Close the top of a clean-room wafer robot's body and tie its lift frame together, 200 a year. Measured from the column's axis at the plate's underside, a 100 mm column slides and turns through the centre; two uprights, their spacing set elsewhere, stand at x ±48 with M5 threads at y 57 and 75 and a 4 mm dowel at y 66; the lift screw's 16 × 5 mm end bearing is at (0, 68); M4 buffers at (±56, 27.8) take 300 N; and M3 screws hold brackets at (±92, −22 ± 3.2) and a guard at (−71.8, −67) and (−71.8, −56). The 2 mm shell, 196 × 180 mm with 50 mm corners, ends 2.7 mm above the underside, an encoder of 23 mm radius at (56.9, −41.8) can rise 2 mm past it, and a 16 mm wide cable loop at (−20, −61.5) rises 7 mm past it at the top of the stroke.

One plate locates the frame, the screw and the shell, so it is milled from 6061-T6 and anodised. An 8 mm plate covers the shell's edge, and a 3 mm spigot below it fits inside the shell.

The column's hole is 101.4 mm across. The 0.7 mm gap touches nothing, and air is drawn in through it. The left upright's dowel has a round hole and the right one a slot, with 6.2 mm screw holes, because the plate must not force the uprights' spacing.

The bearing seat is blind, so the top stays closed over the screw. Two pockets 8 mm deep give room for encoder and cable loop and leave 3 mm of metal above. The encoder's pocket breaks into the column's hole, so the air gap is only 3 mm long there.

CAD program (CadQuery, mm):

```python
"""Top plate."""

import math
import cadquery as cq

BODY_W, BODY_R = 196, 50
BODY_D = 180
SHELL_T = 2
SEAM_Y, SHELL_PLAY = -22, 0.3  # the two halves meet at the sides
LUG_W = 8
LUG_FIXING = 6.4
TOP_T, TOP_SPIGOT, TOP_GAP = 8, 3, 0.7
FIT = 0.03  # play of a pilot in its seat
LEAD_IN = 0.3
RAIL_X = 48
RAIL_Y = 50
BLOCK_H = 16
SCREW_Y = 68
ENCODER_POCKET_D, POCKET_DEPTH, LOOP_POCKET = 52, 8, (56, 19)  # in the top plate, over encoder and cable loop, so that the buffers can give 4 before anything hard meets
WALL_T = 12.5
CARRIAGE_BACK = RAIL_Y - BLOCK_H
TURN_TEETH = 90
PINION_TEETH = 22
TURN_BELT_TEETH = 104
WHEEL_TEETH = 60
MOTOR_TEETH = 15
FIRST_BELT_TEETH = 72
COUNTER_ANGLE, TURN_MOTOR_ANGLE = 4, 262
BAND_T = 5
LOOP_X = -20
LOOP_Y = -61.5
LOOP_R = 36.5
GUARD_FOOT = 15
COLUMN_D = 100
PITCH = {2: 0.4, 2.5: 0.45, 3: 0.5, 4: 0.7, 5: 0.8}
CLEARANCE = {2: 2.4, 2.5: 2.9, 3: 3.4, 4: 4.5, 5: 5.5}
COUNTERBORE = {2.5: 5, 3: 6, 4: 8, 5: 10}
BEARINGS = {"688": (8, 16, 5), "698": (8, 19, 6), "6900": (10, 22, 6), "7900": (10, 22, 6), "71802": (15, 24, 5), "71804": (20, 32, 7), "71808": (40, 52, 7)}
BELT_PITCH = 3


def polar(r, angle, centre=(0, 0)):
    return centre[0] + r * math.cos(math.radians(angle)), centre[1] + r * math.sin(math.radians(angle))


def mirrored(*points):
    """The points, and their images across the y axis."""
    return [(side * x, y) for side in (-1, 1) for x, y in points]


def turned(profile):
    """A solid of revolution about z, from (radius, z) points."""
    return cq.Workplane("XZ").polyline(profile).close().revolve(360, (0, 0, 0), (0, 1, 0))


def drilled(rim, d, depth):
    """A blind hole up from z = 0, ending in the cone of its drill."""
    return turned([(0, 0), *rim, (d / 2, depth), (0, depth + d / 2 / math.tan(math.radians(59)))])


def tapped(m, depth):
    d = round((m - PITCH[m]) * 20 + 0.01) / 20
    return drilled([(m / 2, 0), (m / 2, depth), (d / 2, depth)], d, depth + 2 * PITCH[m])


def reamed(d, depth):
    pilot = round((d - 0.2) * 20) / 20
    return drilled([(d / 2 + LEAD_IN, 0), (d / 2, LEAD_IN), (d / 2, depth), (pilot / 2, depth)], pilot, depth + 0.6)


def body(height, inset=0):
    return (
        cq.Workplane("XY")
        .rect(BODY_W - 2 * inset, BODY_D - 2 * inset)
        .extrude(height)
        .edges("|Z")
        .fillet(BODY_R - inset)
    )


def pitch_r(teeth):
    return teeth * BELT_PITCH / (2 * math.pi)


def belt_course(wheels):
    """For wheels (x, y, pitch radius) taken anticlockwise, an idler's radius negative: each with its heading on arrival, its wrap, and the run that follows."""
    runs = []
    for (x, y, r), (u, v, q) in zip(wheels, wheels[1:] + wheels[:1]):
        gap = math.hypot(u - x, v - y)
        runs.append((math.atan2(v - y, u - x) + math.asin((r - q) / gap), math.sqrt(gap ** 2 - (r - q) ** 2)))
    return [(x, y, r, came, (went - came) * math.copysign(1, r) % math.tau * abs(r), run)
            for (x, y, r), (came, _), (went, run) in zip(wheels, runs[-1:] + runs, runs)]


def belt_length(wheels):
    return sum(wrap + run for *_, wrap, run in belt_course(wheels))


def taut(wheels_at, length, slack, tight):
    """The setting, between slack and tight, at which a belt of that length lies on its wheels."""
    for _ in range(40):
        middle = (slack + tight) / 2
        slack, tight = (middle, tight) if belt_length(wheels_at(middle)) < length else (slack, middle)
    return slack


def two_wheels(first, second, centres):
    return [(0, 0, pitch_r(first)), (centres, 0, pitch_r(second))]


def centres_for(first, second, belt_teeth):
    return round(taut(lambda c: two_wheels(first, second, c), belt_teeth * BELT_PITCH, pitch_r(first) + pitch_r(second), 300), 2)


TURN_CENTRES = centres_for(TURN_TEETH, PINION_TEETH, TURN_BELT_TEETH)
FIRST_CENTRES = centres_for(WHEEL_TEETH, MOTOR_TEETH, FIRST_BELT_TEETH)
COUNTER_XY = polar(TURN_CENTRES, COUNTER_ANGLE)
TURN_MOTOR_XY = polar(FIRST_CENTRES, TURN_MOTOR_ANGLE, COUNTER_XY)
LEFT_DOWEL, RIGHT_DOWEL = mirrored((RAIL_X, RAIL_Y + 16))
LEFT_SCREWS, RIGHT_SCREWS = ([(side * RAIL_X, RAIL_Y + y) for y in (7, 25)] for side in (-1, 1))
LUG_SCREWS = mirrored(*[(BODY_W / 2 - SHELL_T - LUG_W / 2, SEAM_Y + side * LUG_FIXING / 2) for side in (-1, 1)])
GUARD_X = LOOP_X - LOOP_R - BAND_T - 0.3
GUARD_SCREWS = [(GUARD_X + 5 - GUARD_FOOT, LOOP_Y + side * 5.5) for side in (-1, 1)]
TOWER_DOWEL_D, TOWER_DOWEL_DEPTH, FLOATING_HOLE = 4, 7, 6.2

TOP_H = TOP_SPIGOT + TOP_T
TOP_EDGE, TOP_SEAT = 1, BEARINGS["688"][1] - 0.015  # the ring is pressed in
TOP_HOLES = {
    "dowel": (reamed(TOWER_DOWEL_D + FIT, TOWER_DOWEL_DEPTH), [LEFT_DOWEL]),
    "stop": (tapped(4, 7), mirrored((RAIL_X + 8, CARRIAGE_BACK - WALL_T / 2))),
    "lug and guard": (tapped(3, 7), LUG_SCREWS + GUARD_SCREWS),
}

spigot = body(TOP_SPIGOT, SHELL_T + SHELL_PLAY).faces("<Z").edges().chamfer(LEAD_IN)
plate = body(TOP_T).faces(">Z").edges().chamfer(TOP_EDGE).translate((0, 0, TOP_SPIGOT)).union(spigot)
plate = plate.cut(cq.Workplane("XY").circle(COLUMN_D / 2 + TOP_GAP).extrude(TOP_H))

# the bearing in which the ball screw's end floats
_, seat, width = BEARINGS["688"]
bearing_seat = turned([
    (0, 0),
    (TOP_SEAT / 2 + LEAD_IN, 0),
    (TOP_SEAT / 2, LEAD_IN),
    (TOP_SEAT / 2, width),
    (seat / 2 - 1.5, width),
    (seat / 2 - 1.5, width + 1.5),
    (0, width + 1.5),
])
plate = plate.cut(bearing_seat.translate((0, SCREW_Y, 0)))

encoder_pocket = cq.Workplane("XY").center(*TURN_MOTOR_XY).circle(ENCODER_POCKET_D / 2).extrude(POCKET_DEPTH)
loop_pocket = cq.Workplane("XY").center(LOOP_X, LOOP_Y).rect(*LOOP_POCKET).extrude(POCKET_DEPTH).edges("|Z").fillet(5.5)
plate = plate.cut(encoder_pocket).cut(loop_pocket)

# The carriage sets the distance between the uprights: the left one's dowel goes in a hole, the right one's in this slot.
dowel_slot = (
    cq.Workplane("XY")
    .center(*RIGHT_DOWEL)
    .slot2D(2 + TOWER_DOWEL_D + FIT, TOWER_DOWEL_D + FIT)
    .extrude(TOWER_DOWEL_DEPTH)
)
plate = plate.cut(dowel_slot)

for hole, places in TOP_HOLES.values():
    for x, y in places:
        plate = plate.cut(hole.translate((x, y, 0)))

for screws, d in ((LEFT_SCREWS, CLEARANCE[5]), (RIGHT_SCREWS, FLOATING_HOLE)):
    plate = (
        plate.faces(">Z")
        .workplane(origin=(0, 0, TOP_H))
        .pushPoints(screws)
        .cboreHole(d, COUNTERBORE[5], 5.5)
    )

result = plate
```
